The outer end of each drone arm is an open aluminium tube, 47 mm inside, with cables behind it. Something must close that end against spray, dust and nesting insects; a rivet's tail may stand inside the tube 20 mm from its end, and a guard fitted afterwards covers the opening. No load acts on it except vibration and a washing jet that gets past the guard, it should go in and out by hand, and four arms a drone make 32,000 a year.

With no load to carry, the plug only has to stay put and seal a drawn tube whose bore varies a little. A disc of closed-cell EPDM foam can do both without a fastener. It is 50 mm across, so the 47 mm bore squeezes it by 1.5 mm all round. Foam this thick is die-cut only to about 1 mm either way on the diameter: of discs cut at 48 mm, the smallest would come out at 47 mm, sit loose and let spray past. At 50 mm the bore squeezes even the smallest, a 49 mm one, by 1 mm all round, and the disc still goes in by hand.

It is 10 mm thick. That gives it enough length on the wall not to tip as it is pushed in, and keeps it well clear of the rivet. A moulded cap would need its own tool and lips to grip the bore; a steel-rule die cuts these discs from plain sheet. Closed cells matter here, as open foam would hold pesticide against the aluminium.

CAD program (CadQuery, mm):

```python
"""Arm plug."""

import cadquery as cq

TUBE_D = 50
TUBE_WALL = 1.5

ARM_PLUG = (TUBE_D - 2 * TUBE_WALL + 3, 10)  # 3 over the bore, as foam is die-cut only to 1 either way

plug = cq.Workplane("XY").circle(ARM_PLUG[0] / 2).extrude(ARM_PLUG[1])

result = plug
```
